Main body of a server's air shroud: it covers and flanks the air on its way from the fans through two heat sinks. The server is drawn upside down. Datum (mm): x = 0 between the processors, y = 0 at the fan wall, heights from the board.

- Fans: x −177 to 149.
- Sinks, 72.5 high: left x −100 to −15, y 170 to 230; right x 35 to 123, y 90 to 170. Air must not slip past their outer sides.
- Lid at 77; leave it 2 of play.
- Risers start at y = 238, but at y = 180 where x is over 3.
- Cables pass under the sides: left 30 high to y = 120, right 15 high to y = 90.
- Separate strips, welded inside, can close openings where a side bends. They need 8 of flat wall beside the opening.
- 100 Pa inside, air at 60 °C; sides open 5 at most.
- UL 94 V-0, insulating, under 80 g.
- 20,000 a year.

The 4.5 mm between sinks and lid calls for a thin roof, and the mass limit for thin walls. I use 0.75 mm V-0 polycarbonate sheet, die-cut as one blank with four square hot folds. A wall 73.5 mm high, clamped at the roof, then moves about 4.5 mm at 100 Pa; the strips at the bends will help.

The roof's outer face lies at 75, which leaves 2 mm to the lid and 1.75 mm over the sinks. The sides slant in from a 330 mm inlet, at 25° left and 20° right, then run straight 1.75 mm beside the sinks. The outlet edge steps from y = 234 to 176, ahead of the risers.

The slanting walls stop 33 and 18 mm above the board, over the cables. The left one drops to the board 47 mm before its bend.

At each bend two walls would overlap in the flat, so one is cut back on a slant, by 36 mm left and 29 mm right. On the left, nearly 11 mm of tall wall remains for the strip. A 2 mm radius relief ends each slot.

The part in CadQuery (millimetres):

```python
"""Shell. The roof with its four walls. Its outer face is plain.

It lies on its roof: z = 0 is the roof's outer face, and the board is at z = 75, so a height over the board is 75 - z.
"""

from math import cos, radians, sin
import cadquery as cq

T = 0.75  # thickness
R = T
BEND = R + T  # a wall's flat begins this high, and its outer face lies this far out
CORNER = 1.5
RELIEF = 2  # a fold that ends inside a blank ends at a rounded notch that reaches so far
LID_HEIGHT, LID_PLAY = 77, 2
LEFT_WIDTH, LEFT_LENGTH, LEFT_KINK, LEFT_SLANT = 101, 234, 167, 25
RIGHT_WIDTH, RIGHT_LENGTH, RIGHT_KINK, RIGHT_SLANT = 124, 176, 72, 20
TALL = LID_HEIGHT - LID_PLAY  # the tall walls stand on the board; the roof lies between heat sinks and lid
LEFT_LOW, RIGHT_LOW = 42, 57  # the low walls pass over connectors and cables
LEFT_STEP, STEP_RADIUS = 47, 4  # from the kink to where the slanting wall drops
RAKE = 7  # the walls' inlet ends lean back by so much
LEFT_SIN, LEFT_COS = sin(radians(LEFT_SLANT)), cos(radians(LEFT_SLANT))
RIGHT_SIN, RIGHT_COS = sin(radians(RIGHT_SLANT)), cos(radians(RIGHT_SLANT))
LEFT_RUN, LEFT_TAIL = LEFT_KINK / LEFT_COS, LEFT_LENGTH - LEFT_KINK
RIGHT_RUN, RIGHT_TAIL = RIGHT_KINK / RIGHT_COS, RIGHT_LENGTH - RIGHT_KINK
LEFT_TAN, RIGHT_TAN = LEFT_SIN / LEFT_COS, RIGHT_SIN / RIGHT_COS
LEFT_CUT, RIGHT_CUT = RELIEF + (TALL - BEND) * LEFT_TAN, RELIEF + (TALL - BEND) * RIGHT_TAN
LEFT_SLANTING = cq.Location((-LEFT_WIDTH, LEFT_KINK, 0), (0, 0, 1), 90 - LEFT_SLANT)
LEFT_STRAIGHT = cq.Location((-LEFT_WIDTH, LEFT_KINK, 0), (0, 0, 1), 90)
RIGHT_STRAIGHT = cq.Location((RIGHT_WIDTH, RIGHT_KINK, 0), (0, 0, 1), -90)
RIGHT_SLANTING = cq.Location((RIGHT_WIDTH, RIGHT_KINK, 0), (0, 0, 1), RIGHT_SLANT - 90)
WALL = cq.Plane.named("XZ", (0, BEND, 0))  # a wall's outer face in its frame
OUTLET_STEP = [(0, LEFT_LENGTH, CORNER), (0, RIGHT_LENGTH, CORNER)]
ROOF = [(-LEFT_WIDTH - LEFT_RUN * LEFT_SIN, 0), (-LEFT_WIDTH, LEFT_KINK), (-LEFT_WIDTH, LEFT_LENGTH), *OUTLET_STEP,
        (RIGHT_WIDTH, RIGHT_LENGTH), (RIGHT_WIDTH, RIGHT_KINK), (RIGHT_WIDTH + RIGHT_RUN * RIGHT_SIN, 0)]
WALLS = [
    (LEFT_SLANTING, [(-LEFT_RUN, BEND), (RAKE - LEFT_RUN, LEFT_LOW, CORNER), (-LEFT_STEP, LEFT_LOW, STEP_RADIUS),
                     (-LEFT_STEP, TALL, CORNER), (-LEFT_CUT, TALL, CORNER), (-RELIEF, BEND)]),
    (LEFT_STRAIGHT, [(RELIEF, BEND), (RELIEF, TALL, CORNER), (LEFT_TAIL, TALL, CORNER), (LEFT_TAIL, BEND)]),
    (RIGHT_STRAIGHT, [(-RIGHT_TAIL, BEND), (-RIGHT_TAIL, TALL, CORNER), (-RIGHT_CUT, TALL, CORNER), (-RELIEF, BEND)]),
    (RIGHT_SLANTING, [(RELIEF, BEND), (RELIEF, RIGHT_LOW, CORNER), (RIGHT_RUN - RAKE, RIGHT_LOW, CORNER), (RIGHT_RUN, BEND)]),
]


def panel(outline, plane=cq.Plane.named("XY")):
    """A flat stretch of sheet that lies on the plane."""
    flat = cq.Workplane(plane).polyline([point[:2] for point in outline]).close().extrude(T)
    for x, y, radius in (point for point in outline if len(point) == 3):
        corner = plane.toWorldCoords((x, y, T / 2)).toTuple()
        flat = flat.edges(cq.NearestToPointSelector(corner)).fillet(radius)
    return flat


def fold(start, end):
    """A square fold along x, from a flat on z = 0 up into a wall."""
    return (
        cq.Workplane("XZ")
        .moveTo((start + end) / 2, T / 2)
        .rect(abs(end - start), T)
        .revolve(90, (0, BEND, 0), (1, BEND, 0))
    )


# the round end of the slot at each kink
notches = (
    cq.Workplane("XY")
    .pushPoints([(-LEFT_WIDTH, LEFT_KINK), (RIGHT_WIDTH, RIGHT_KINK)])
    .circle(RELIEF)
    .extrude(T)
)
shell = panel(ROOF).cut(notches)
for frame, outline in WALLS:
    shell = shell.union(fold(outline[0][0], outline[-1][0]).val().moved(frame))
    shell = shell.union(panel(outline, WALL).val().moved(frame))

result = shell
```
